This is the rear half of the skin round a delivery robot's base. Datum: the floor under the drive axle's middle; y rearward, z up.

- Outline at z = 203: from the rear middle (y = 268) round to the side, arcs of radius 1,200 to 5.5°, 95 to 57° and 200 to 90°. It grows by 8.4 mm down to z = 161.5 and by 13 mm at the foot, z = 33.
- Flush with the front half at y = 0.
- Slides off rearward past frame posts, 16 mm thick, at (±136, 120).
- Shelf at z = 163 with M4 nuts at (±178, 40) and (±100, 215), driven from above.
- Rear panel, 190 × 124 mm, corners 8, centre z = 96.
- Ultrasonic sensors, 18 mm, square to the rear corners at x = ±175, z = 125.
- A liner stands above, from z = 209.4, where its foot is 21.1 mm inside the outline. Water drips outside it and must stay out.
- 2,000 a year.

A visible skin with laps, wells and a kerb, 2,000 times a year, suits injection moulding. I use 3 mm ABS. The tool opens up and down: the skirt leans by 2 degrees and the band above by 11, so the outline brings its own draft.

The roof has an opening 300 mm wide that runs out at the front seam, so the shell slides back past the posts. A 5 mm lip reaches under the front half and keeps the seam flush. Four wells go down from the roof to the shelf, for screws driven from above.

Against drips, the roof's rim falls outward by 1.5 mm, and a kerb 4.5 mm high stands round the opening, just inside the liner's foot. Four ribs stiffen the sides. The rear wall is notched from below for the panel. The sensor holes point across the draw; drilling them in a jig saves two slides.

The model, in CadQuery:

```python
"""Base rear shell."""

import math
import cadquery as cq

nose_y = -268
plan_arcs = ((1200, 5.5), (95, 57), (200, 90))
wall, gap = 3, 0.4
base_levels = ((33, 13), (161.5, 8.4), (203, 0))
base_foot, base_top, base_edge_r = base_levels[0][0], base_levels[-1][0], 6
roof_top, roof_fall = base_top + 1.5, (-6, -22)  # the rim of the roof falls outward between these growths
kerb_top, kerb_inset, kerb_t = roof_top + 4.5, 2.6, 2  # a kerb under the slot liner keeps spills out
sonar_d = 18
corner_sonar_xs, corner_sonar_z = (-175, 175), 125  # at the rear
shelf_z = 160
shelf_t = 3
shelf_top = shelf_z + shelf_t
base_wells = [(sx * x, y) for sx in (-1, 1) for x, y in ((178, 40), (100, 215))]
base_opening_w, base_opening_l, base_gate = 300, 196, (0, 222)
liner_grow = -20
base_lap = 5
base_rib_ys = (50, 130)
base_rib_l = 95
well_d = 13
dock_y, dock_size, dock_z = 281, (190, 124, 12), 96


def sin(degrees):
    return math.sin(math.radians(degrees))


def cos(degrees):
    return math.cos(math.radians(degrees))


def tan(degrees):
    return math.tan(math.radians(degrees))


def plan_point(angle, grow=0):
    """The point of the plan's front right quarter at which its normal has turned by the angle."""
    x, y, start = 0, nose_y, 0
    for r, end in plan_arcs:
        stop = min(end, angle)
        x, y, start = x + r * (sin(stop) - sin(start)), y + r * (cos(start) - cos(stop)), stop
    return x + grow * sin(angle), y - grow * cos(angle)


def plan_angle(axis, value, grow=0):
    """The angle at which the plan reaches that x (axis 0) or y (axis 1)."""
    low, high = 0, 90
    while high - low > 1e-6:
        middle = (low + high) / 2
        low, high = (middle, high) if plan_point(middle, grow)[axis] < value else (low, middle)
    return low


def plan(z, grow=0):
    a, b, c = (end for _, end in plan_arcs)

    def at(angle, sx, sy):
        x, y = plan_point(angle, grow)
        return sx * x, sy * y

    outline = cq.Workplane("XY", origin=(0, 0, z)).moveTo(*at(c, -1, 1))
    for k in (1, -1):
        outline = (
            outline
            .threePointArc(at((b + c) / 2, -k, k), at(b, -k, k))
            .threePointArc(at((a + b) / 2, -k, k), at(a, -k, k))
            .threePointArc(at(0, k, k), at(a, k, k))
            .threePointArc(at((a + b) / 2, k, k), at(b, k, k))
            .threePointArc(at((b + c) / 2, k, k), at(c, k, k))
            .lineTo(*at(c, k, -k))
        )
    return outline.close().val()


def plan_body(*levels):
    """A body through the plan at each (height, growth)."""
    return cq.Workplane(obj=cq.Solid.makeLoft([plan(z, grow) for z, grow in levels], True))


(crease_z, crease_grow), (_, foot_grow) = base_levels[1], base_levels[0]
band_lean = math.degrees(math.atan2(crease_grow, base_top - crease_z))


def corner_sonar(x):
    """Where a transducer sits in a rear corner of the skirt"""
    lean = math.degrees(math.atan2(foot_grow - crease_grow, crease_z - base_foot))
    grow = foot_grow - (corner_sonar_z - base_foot) * tan(lean)
    turn = plan_angle(0, abs(x), grow)
    way = (math.copysign(sin(turn), x) * cos(lean), cos(turn) * cos(lean), sin(lean))
    return cq.Plane(origin=(x, -plan_point(turn, grow)[1], corner_sonar_z), normal=way)


def base_body(inset=0):
    """The base, or what lies deeper than the inset in it, which is open below."""
    lean = (foot_grow - crease_grow) / (crease_z - base_foot)
    return (
        plan_body((base_foot - inset, foot_grow - inset + inset * lean),
                  (crease_z - inset / 10, crease_grow - inset),
                  (base_top - inset, inset * (tan(band_lean) - 1 / cos(band_lean))))
        .faces(">Z").edges().fillet(base_edge_r - inset)
        .union(plan_body((base_top - inset, roof_fall[0]), (roof_top - inset, roof_fall[1])))
    )


def well(x, y, length, inset=0):
    """A screw well that stands on the shelf, or the room that lies deeper than the inset in it."""
    r = well_d / 2 - inset
    return cq.Solid.makeCone(r, r + length * tan(1), length, cq.Vector(x, y, shelf_top + inset * 1.5))


def skirt_rib(sx, y):
    """Runs down the inside of a base shell from its roof."""
    x, top, foot = plan_point(plan_angle(1, -abs(y)))[0], base_top - 1, base_top - base_rib_l
    return (
        cq.Workplane("XY", origin=(sx * (x + 5 + 15), y, foot))
        .rect(30, 0.7)
        .workplane(offset=top - foot)
        .center(-sx * 11, 0)
        .rect(30, 2.4)
        .loft(ruled=True)
    )


def roof_kerb():
    """Stands just inside the foot of the slot liner, which drips outside it"""
    foot, grow = roof_top - 1, liner_grow - kerb_inset
    draft = (kerb_top - foot) * tan(2)
    return plan_body((foot, grow), (kerb_top, grow - draft)).cut(
        plan_body((foot, grow - kerb_t), (kerb_top, grow - kerb_t + draft)))


def behind(y):
    """The room above the foot of the base and to the rear of y."""
    return cq.Workplane("XY", origin=(0, y, base_foot)).box(600, 400, 200, centered=(True, False, False))


def base_rear_half():
    """Rear half of the base, which slides off past the posts."""
    pip_l = kerb_top - base_top
    pip = cq.Solid.makeCone(2.1 + pip_l * tan(2), 2.1, pip_l, cq.Vector(*base_gate, base_top))  # the pip takes the sprue
    half = base_body().union(roof_kerb()).union(pip).intersect(behind(gap / 2))
    # The rear half has a lip
    half = half.union(base_body(wall / 2 + 0.1).intersect(behind(gap / 2 - base_lap)))
    half = half.cut(base_body(wall))

    rib_room = base_body(wall - 1)
    for sx in (-1, 1):
        for y in base_rib_ys:
            half = half.union(skirt_rib(sx, y).intersect(rib_room))

    half = half.cut(
        cq.Workplane("XY", origin=(0, 0, base_top - 10))
        .box(base_opening_w, 2 * base_opening_l, 20, centered=(True, True, False))
        .edges("|Z").fillet(6)
    )
    for x, y in base_wells:
        half = (
            half.union(well(x, y, roof_top - shelf_top - 1))
            .cut(well(x, y, roof_top - shelf_top, 2))
            .cut(cq.Workplane("XY", origin=(x, y, shelf_z)).circle(5.2 / 2).extrude(9))
        )
    return half


def base_rear_blank():
    """Rear half of the base with a notch for the dock panel"""
    top = dock_z + dock_size[1] / 2 + gap
    top_x = dock_size[0] / 2 + gap
    foot_x = top_x + top * tan(0.6)
    notch = (
        cq.Workplane("XZ", origin=(0, dock_y + 10, 0))
        .polyline([(-foot_x, 0), (foot_x, 0), (top_x, top), (-top_x, top)])
        .close()
        .extrude(30)
        .edges("|Y").edges(">Z").fillet(8 + gap)
    )
    return base_rear_half().cut(notch)


result = base_rear_blank()
for x in corner_sonar_xs:
    result = result.cut(
        cq.Workplane(corner_sonar(x)).workplane(offset=-8).circle(sonar_d / 2).extrude(12)
    )
```
